- Closes the rear of a warehouse robot between its chassis and its upper shell. 1,500 a year.
- Datum: the floor under the turning axis; y to the rear, x to the robot's left, z up.
- Chassis edge below: top at z 41, 440 mm wide, its end an arc of 320 mm about the axis.
- Shell above: lower edge at z 186 across the end, where it stands 7.5 mm further in at the middle. On the sides the edge falls from y 234 to z 72 at y 165, then runs level. Four tabs reach 7 mm down behind the panel's top.
- Wheel arch: radius 72 about y 0, z 65.
- M5 threads in chassis lugs at z 50: x ±133 on the end, y 95 on each side.
- Charging funnel: mouth 70 x 58, centre x 0, z 100.
- Buttons: 16 mm at x 117, z 102; 12 mm at x 139, z 105, under a bonded rubber flap.
- Indoor use, knocks from totes and feet.

The panel has to follow a bowed end, turn both corners and run low along the sides to the wheel arches. That is a moulding, and 1,500 a year carry a mould. PC-ABS takes knocks indoors.

The wall is 3 mm throughout. The outside leans in by 1 degree, which is also its draft. At the middle of the end, the chassis edge and the shell differ by 7.5 mm. The lean takes up 2.5 mm of that over the panel's height, so the end steps back by the other 5 mm between z 70 and 80. Along the sides, a 0.5 mm seam separates panel and shell.

The seam runs on across the end. The space between chassis and shell is 145 mm high there, and a panel of that full height that comes out a few tenths too tall lifts the shell. So the panel is 144.5 mm high, with its top edge at z 185.5.

The socket's window is 72 x 62 mm, a little larger than the funnel's mouth on every side, so the dock's plug meets the funnel and not the panel.

The four 5.5 mm screw holes and the 16.2 and 12.2 mm button holes face several ways. They are drilled in a jig, which saves slides in the mould. Two screws hold the end and one holds each side near its arch, where a long thin strip would otherwise stand off.

The part in CadQuery (millimetres):

```python
"""Rear panel."""

import math
import cadquery as cq

HALF_W, HALF_L, CORNER_R = 220, 320, 60  # the ends are arcs about the spin axis
CORNER_X = HALF_W - CORNER_R
CORNER_Y = math.sqrt((HALF_L - CORNER_R) ** 2 - CORNER_X ** 2)
BELLY_Z = 17
BAND_Z = 41
WAIST_Z = 186
WALL, LEAN, DRAFT = 3, 1, 1.5  # wall of the panel and the shell, their lean, draft of the chassis edge
LEDGE_Z, SET_BACK = (70, 80), 5  # above this ledge the ends stand back
SKIRT_Z, SKIRT_Y, SKIRT_R, SEAM = 72, (165, 234), 14, 0.5
ARCH_R = 72
PANEL_SCREW_X, PANEL_SCREW_Y, PANEL_SCREW_Z = 133, 95, 50
SOCKET_W = 72
SOCKET_H = 60
SOCKET_Z = 100
POWER, RELEASE = (117, 102, 16), (139, 105, 12)  # the centre (x, z) of each, and its diameter
WHEEL_D = 130
AXLE_Z = WHEEL_D / 2
CLEAR = {3: 3.4, 4: 4.5, 5: 5.5, 6: 6.6, 8: 9}


def tan(degrees):
    return math.tan(math.radians(degrees))


def end_arc(corner_x, corner_y, apex):
    """Centre (y) and radius of the arc through the two corner centres and the apex between them."""
    sag = apex - corner_y
    radius = (corner_x ** 2 + sag ** 2) / (2 * sag)
    return apex - radius, radius


def outline(half_w, apex, corner_y, r, z=0):
    """A plan with straight sides, bowed ends and round corners."""
    corner_x = half_w - r
    centre, radius = end_arc(corner_x, corner_y, apex - r)
    swing = math.atan2(corner_y - centre, corner_x)
    mid, join = [(corner_x + r * math.cos(a), corner_y + r * math.sin(a)) for a in (swing / 2, swing)]
    plan = cq.Workplane("XY", origin=(0, 0, z)).moveTo(half_w, -corner_y)
    for s in (1, -1):
        plan = (
            plan.lineTo(s * half_w, s * corner_y)
            .threePointArc((s * mid[0], s * mid[1]), (s * join[0], s * join[1]))
            .threePointArc((0, s * apex), (-s * join[0], s * join[1]))
            .threePointArc((-s * mid[0], s * mid[1]), (-s * half_w, s * corner_y))
        )
    return plan.close().val()


def inset_at(z):
    """How far the covers' outside lies within the chassis's lower edge."""
    return (BAND_Z - BELLY_Z) * tan(DRAFT) + (z - BAND_Z) * tan(LEAN)


def body_plan(z, inset, back=0):
    return outline(HALF_W - inset, HALF_L - inset - back, CORNER_Y, CORNER_R - inset, z)


def skin(depth=0):
    """The body's outer shape up to the waist, or the shape that lies this deep under it."""
    rows = [(BAND_Z - 10, 0), (LEDGE_Z[0] - depth / 4, 0), (LEDGE_Z[1] - depth / 4, SET_BACK), (WAIST_Z, SET_BACK)]
    plans = [body_plan(z, inset_at(z) + depth, back) for z, back in rows]
    return cq.Workplane(obj=cq.Solid.makeLoft(plans, True))


def on_end(x, z):
    """A place on the outside of the panel's end, its z axis pointing out."""
    centre, radius = end_arc(CORNER_X, CORNER_Y, HALF_L - CORNER_R - (SET_BACK if z >= LEDGE_Z[1] else 0))
    radius += CORNER_R - inset_at(z)
    y = math.sqrt(radius ** 2 - x ** 2)
    return cq.Plane(origin=(x, centre + y, z), normal=(x / radius, y / radius, tan(LEAN)))


PANEL_SEATS = [
    *(on_end(s * PANEL_SCREW_X, PANEL_SCREW_Z) for s in (1, -1)),
    *(
        cq.Plane(origin=(s * (HALF_W - inset_at(PANEL_SCREW_Z)), PANEL_SCREW_Y, PANEL_SCREW_Z), normal=(s, 0, tan(LEAN)))
        for s in (1, -1)
    ),
]


def arch():
    """The wheel's opening, right across the body."""
    side = cq.Workplane("YZ", origin=(-280, 0, 0))
    foot = side.polyline([(-ARCH_R - 2, 0), (ARCH_R + 2, 0), (ARCH_R, AXLE_Z), (-ARCH_R, AXLE_Z)]).close().extrude(560)
    return side.center(0, AXLE_Z).circle(ARCH_R).extrude(560).union(foot)


def panel_zone():
    """The room that an end panel may take: between the chassis, the arch and the top cover."""
    low, high = (SKIRT_Y[0] + SEAM, SKIRT_Z - SEAM), (SKIRT_Y[1] + SEAM, WAIST_Z - SEAM)
    return (
        cq.Workplane("YZ", origin=(-280, 0, 0))
        .polyline([(0, BAND_Z), (370, BAND_Z), (370, high[1]), high, low, (0, low[1])])
        .close()
        .extrude(560)
        .edges(cq.selectors.NearestToPointSelector((0, *low)))
        .fillet(SKIRT_R)
        .edges(cq.selectors.NearestToPointSelector((0, *high)))
        .fillet(SKIRT_R / 2)
        .cut(arch())
    )


def rear_window():
    return (
        cq.Workplane("XZ", origin=(0, CORNER_Y, SOCKET_Z + 1))
        .rect(SOCKET_W, SOCKET_H + 2)
        .extrude(-(HALF_L + 60 - CORNER_Y))
        .edges("|Y")
        .fillet(3)
    )


buttons = (POWER, RELEASE)
holes = [(seat, CLEAR[5]) for seat in PANEL_SEATS] + [(on_end(x, z), d + 0.2) for x, z, d in buttons]

result = skin().intersect(panel_zone()).cut(skin(WALL)).cut(rear_window())
for seat, d in holes:
    result = result.cut(cq.Workplane(seat).workplane(offset=0.5).circle(d / 2).extrude(-(WALL + 2.5)))
```
